- Keeps water out where a wheel axle leaves the gear case of a pipe crawler, and holds the axle's outer bearing in.
- Datum: outer face of the bearing boss, Ø48, with a Ø37 bore. The bearing (20 × 37 × 9) lies 5.5 mm down that bore.
- Three M3 threads in the boss on a 42.5 mm circle.
- Axle: Ø20 ground, up to 44 rpm. Seals: a 20 × 28 × 4 lip seal and a 20 × 1.5 O-ring on the axle, a 34.5 × 1.5 O-ring in the bore.
- The wheel hub turns 6 mm outside the datum.
- Outward thrust from the wheel: 160 N. 5 m of water outside, 0.5 bar gas inside. Wet grit.
- 1,800 a year.

Everything here is round about one axis, and the seal seats must be concentric with the spigot. So I turn it from 303 bar, which machines well and resists rust beside the lip, and drill the three screw holes last.

The spigot, Ø36.96, goes 5.3 mm into the bore and stops 0.2 mm short of the bearing. Only its outer rim can touch the outer ring. The middle is cut back 0.5 mm so that the inner ring turns free.

The lip seal sits outermost, in a Ø28 seat 4 mm deep, open to the water so that pressure closes it. The O-ring behind it, in a Ø22.6 groove, is squeezed 13% and holds the gas. A groove round the spigot seals the bore.

The flange is Ø52 and 3.5 mm thick. With countersunk screws it leaves 2.5 mm to the turning hub.

The part in build123d (millimetres):

```python
"""Seal carrier. The bright collar: lip seal outside, O-ring behind it; its spigot holds the bearing."""

import math
from functools import cache
from build123d import *

RIGHT = (1, 0, 0)
LEFT = (-1, 0, 0)
BACK = (0, 1, 0)
AHEAD = (0, -1, 0)
UP = (0, 0, 1)
CLEARANCE = {2: 2.4, 2.5: 2.9, 3: 3.4, 4: 4.5, 5: 5.5, 6: 6.6, 8: 9}
BEARINGS = {"6002": (15, 32, 9), "6904": (20, 37, 9), "7901": (12, 24, 6), "6801": (12, 21, 5), "6804": (20, 32, 7)}
BOSS_END = 73
OUTER_BEARING = 58.5
COLLAR_D, COLLAR_T, COLLAR_PCD = 52, 3.5, 42.5


def spot(point, axis=UP, turn=0):
    """A place at a point, with its z along the axis."""
    ref = BACK if axis == RIGHT else AHEAD if axis == LEFT else RIGHT
    return Location(Plane(point, ref, axis)) * Rot(0, 0, turn)


def circle_of(pcd, count, start=0):
    return [(pcd / 2 * math.cos(a), pcd / 2 * math.sin(a)) for a in (math.radians(start + 360 * k / count) for k in range(count))]


def turned(*corners):
    """A solid of revolution about z from (radius, z) corners."""
    with BuildPart() as part:
        with BuildSketch(Plane.XZ):
            add(outline(*corners))
        revolve(axis=Axis.Z)
    return part.part


@cache
def countersunk(d, depth, cross=False):
    """Clearance hole with the seat of an ISO 10642 head, or of a cross-recessed one to ISO 7046."""
    hole, head = CLEARANCE[d] / 2, (1.05 if cross else 1.12) * d
    return turned((0, 0), (head, 0), (hole, hole - head), (hole, -depth), (0, -depth))


def holes(tool, axis, points):
    """Sinks the tool into the part that is being built, at each point of a face that looks along the axis."""
    with Locations(*[spot(p, axis) for p in points]):
        add(tool, mode=Mode.SUBTRACT)


def outline(*corners):
    """A polygon; a corner with a third number is rounded to that radius."""
    with BuildSketch() as sketch:
        Polygon(*[c[:2] for c in corners], align=None)
        for x, y, radius in (c for c in corners if len(c) == 3):
            fillet(sketch.vertices().sort_by_distance((x, y, 0))[0], radius)
    return sketch.sketch


LAND_D = 20


def seal_carrier_blank():
    spigot, r, bore = OUTER_BEARING + BEARINGS["6904"][2] + 0.2 - BOSS_END, 18.48, LAND_D / 2 + 0.3
    return turned((bore + 0.5, spigot + 0.5), (15.5, spigot + 0.5), (15.5, spigot), (r - 0.5, spigot), (r, spigot + 0.6), (r, -3.2), (17.35, -3.2), (17.35, -1.2), (r, -1.2), (r, 0), (COLLAR_D / 2, 0), (COLLAR_D / 2, COLLAR_T - 0.5),
                  (COLLAR_D / 2 - 0.5, COLLAR_T), (14.3, COLLAR_T), (14, COLLAR_T - 0.5), (14, COLLAR_T - 4), (bore, COLLAR_T - 4), (bore, -1.5), (bore + 1, -1.5), (bore + 1, -3.5), (bore, -3.5), (bore, spigot + 1))


with BuildPart() as part:
    add(seal_carrier_blank())
    holes(countersunk(3, COLLAR_T), UP, [(u, v, COLLAR_T) for u, v in circle_of(COLLAR_PCD, 3, 90)])

result = part.part
```
